The owner of a robotic mower sets its cutting height from below, with a 6 mm hexagon key. Turning this part raises or lowers the cutting unit. Heights are from the underside of the tub's floor.

- A brass M8 × 1.25 nut, 8 mm long, sits in the cutting unit. Its lower face travels from 46 to 81.
- At each end of travel two thin M8 nuts, 4 mm each, are locked together as a stop. The lower pair also rests on a boss whose top is at 37.9.
- The floor has an O-ring seat, 10.4 across and 1.9 deep, and an 8.3 mm hole above it. The ring is 7.7 × 1.5. Round the seat a pad stands 1.2 proud; the hole through it is the ring's lead-in, a cone from 11.2 across at the mouth to 10.4 at the seat.
- Below the floor, stay within 14 mm diameter and 30 mm depth. The lid is at 101.
- A stump may push up with 200 N. The setting must not drift.
- Wet grass; 4,000 a year.

A single-start M8 thread climbs 1.25 mm a turn, a slope of about 0.055. Friction is higher than that, so the setting holds itself. The 200 N from a stump is only about 6 MPa in the thread's core.

The shank is 8 mm, which squeezes the 1.5 mm O-ring to 1.2 mm in its seat, a fifth. Under the head a collar of 10.1 mm pushes the ring home through the pad and then keeps it there. The head, 13 mm across, rests on the pad and takes the upward push. Its hexagon socket is 4.5 mm deep.

The thread begins at 34.9, just below the boss's top, so the lower stop nuts can be run right down to it. The screw ends at 98.5, which leaves 1.5 mm beyond the upper pair and 2.5 to the lid.

It is a bolt in all but the collar, so I have it cold-headed in stainless 304, socket and collar included, and the thread rolled.

CAD program (build123d, mm):

```python
"""Height screw."""

import math
from build123d import *

CUT_RANGE = (25, 60)
FLOOR_Z = 110
INSERT_L = 8
EAR_Z = 131
EAR_TOP = EAR_Z + INSERT_L
THIN_NUT = 4
O_RING_BORE = 10.4
LEAD_IN = 1.2
HIGH_STOP = EAR_TOP + CUT_RANGE[1]


def sin(degrees):
    return math.sin(math.radians(degrees))


def cos(degrees):
    return math.cos(math.radians(degrees))


def tan(degrees):
    return math.tan(math.radians(degrees))


def polar(r, degrees):
    return r * cos(degrees), r * sin(degrees)


def hexagon(across_flats):
    return [polar(across_flats / 2 / cos(30), 60 * k) for k in range(6)]


def outline_edges(corners, grow=0.0, z=0.0):
    """Lines and arcs through corners (x, y) or (x, y, radius), grown outward by grow."""
    spots = [Vector(c[0], c[1], z) for c in corners]
    way = math.copysign(1, sum(a.cross(b).Z for a, b in zip(spots, spots[1:] + spots[:1])))
    edges, ends = [], []
    for k, corner in enumerate(corners):
        a, b = (spots[k] - spots[k - 1]).normalized(), (spots[(k + 1) % len(spots)] - spots[k]).normalized()
        bend, out = math.atan2(a.cross(b).Z, a.dot(b)), (a + b).normalized().cross(Vector(0, 0, way))
        tip, side = spots[k] + out * (grow / math.cos(bend / 2)), math.copysign(1, bend * way)
        r = max(corner[2] + side * grow, 0.2) if len(corner) > 2 and corner[2] else 0
        reach = r * abs(math.tan(bend / 2))
        ends.append((tip - a * reach, tip - out * (side * r * (1 / math.cos(bend / 2) - 1)), tip + b * reach) if r else (tip,))
    for k, end in enumerate(ends):
        if len(end) == 3:
            edges.append(Edge.make_three_point_arc(*end))
        edges.append(Edge.make_line(end[-1], ends[(k + 1) % len(ends)][0]))
    return edges


def outline(corners, grow=0.0, z=0.0):
    return Wire(outline_edges(corners, grow, z))


def prism(corners, z0, z1, draft=0.0, grow=0.0, at=Plane.XY):
    """The outline from z0 to z1 on the plane at; it narrows toward z1 by the draft."""
    if not draft:
        return Solid.extrude(Face(outline(corners, grow, z0)), (0, 0, z1 - z0)).moved(at.location)
    first, last = outline_edges(corners, grow, z0), outline_edges(corners, grow - abs(z1 - z0) * tan(draft), z1)
    sides = []
    for a, b in zip(first, last):
        if a.geom_type == GeomType.LINE:
            sides.append(Face(Wire.make_polygon([a @ 0, a @ 1, b @ 1, b @ 0])))
        elif min(a.radius, b.radius) < 0.21:
            sides.append(Face.make_surface_from_curves(a, b))
        else:
            sides.append(Face.revolve(Edge.make_line(a @ 0, b @ 0), math.degrees(a.length / a.radius), Axis(a.arc_center, (a % 0).cross(a % 0.5))))
    return Solid(Shell([Face(Wire(first)), *sides, Face(Wire(last))])).fix().moved(at.location)


def turned(profile, angle=360):
    """A profile of corners (r, z) or (r, z, radius), revolved about z."""
    return Solid.revolve(Face(outline(profile)).moved(Plane.XZ.location), angle, Axis.Z)


HEIGHT_D, HEIGHT_HEAD_D, HEIGHT_HEAD, HEIGHT_END = 8, 13, 8, HIGH_STOP + 2 * THIN_NUT + 1.5 - FLOOR_Z
HEIGHT_COLLAR_D, HEIGHT_FACE = O_RING_BORE - 0.3, -LEAD_IN - HEIGHT_HEAD  # the collar pushes the O-ring through the lead-in, and keeps it in its seat
KEY_AF, KEY_DEEP = 6.1, 4.5  # socket for a hexagon key of 6

shank, collar, head = HEIGHT_D / 2, HEIGHT_COLLAR_D / 2, HEIGHT_HEAD_D / 2
with BuildPart() as screw:
    add(turned([(0, HEIGHT_FACE), (head - 0.5, HEIGHT_FACE), (head, HEIGHT_FACE + 0.5), (head, -LEAD_IN), (collar, -LEAD_IN), (collar, 0), (shank, 0), (shank, HEIGHT_END - 0.8), (shank - 0.8, HEIGHT_END), (0, HEIGHT_END)]))
    add(prism(hexagon(KEY_AF), HEIGHT_FACE, HEIGHT_FACE + KEY_DEEP), mode=Mode.SUBTRACT)

result = screw.part
```
